An inspection robot parks on a floor stand of steel tube. This piece is the platform under it, and catches the robot if it is let down too far.

Datum: the middle between the two rear posts, at their front faces; y runs to the back, heights from the floor.

- Supports: two level tubes, 30 mm wide, centred at x ±265, from y −220 to 0, and a 30 mm square leg in front of each, to y −250. All their tops are at 305 mm.
- Rear posts: 30 mm square, y 0 to 30, inner faces at x ±250. The platform should reach back between them.
- The robot's drain valves hang down to 318 mm; stay at least 5 mm below.
- Load: 640 N in the middle, without lasting bend.
- Damp, dusty air. 100 a year.

The load spans 500 mm between the side tubes with nothing under the middle, so thickness decides. In S235 plate, 5 mm thick and taken as 250 mm wide, 640 N makes 80 N·m. That is 77 MPa and about 3 mm of sag. At 3 mm the stress would be 213 MPa, close to yield, and the sag 14 mm. With 5 mm the top lies at 310 mm, 8 mm under the drain valves.

The plate is laser-cut in one flat piece. It is 560 mm wide up to the posts' front faces, then steps in to 498 mm and runs 30 mm further back between them. The posts stand 500 mm apart, which leaves 1 mm free on each side. At the full 500 mm the plate won't go in if the welded frame comes out slightly narrow. The front corners are rounded to 3 mm.

People handle its edges, so these are broken on a mill before welding and painting. Two 7 mm holes at x ±110, y −110 take the screws that hold the plate down for that. They end up under the robot, out of sight.

The part in CadQuery (millimetres):

```python
"""Stand deck. x and y run from the brief's datum; z = 0 is the plate's underside, 305 mm above the floor."""

import cadquery as cq

COARSE = 1  # over the screw's size, for holes in laser-cut, formed and welded pieces
TUBE = 30
STAND_W = 560
STAND_FRONT = -250
DECK_T = 5
DECK_HOLES = [(x, -110) for x in (-110, 110)]  # under the torso; screws in them hold the plate while its edges are broken
STAND_INSIDE = STAND_W - 2 * TUBE
DECK_PLAY = 1  # to each rear post, since the welded frame may come out narrow


def mirrored(half):
    return [*half, *[(-x, y) for x, y in reversed(half)]]


deck = (
    cq.Workplane("XY")
    .polyline(mirrored([(STAND_W / 2, STAND_FRONT), (STAND_W / 2, 0), (STAND_INSIDE / 2 - DECK_PLAY, 0), (STAND_INSIDE / 2 - DECK_PLAY, TUBE)]))
    .close()
    .extrude(DECK_T)
    .edges("|Z")
    .edges("<Y")
    .fillet(3)
    .faces(">Z")
    .workplane(origin=(0, 0, 0))
    .pushPoints(DECK_HOLES)
    .hole(6 + COARSE)
)

result = deck
```
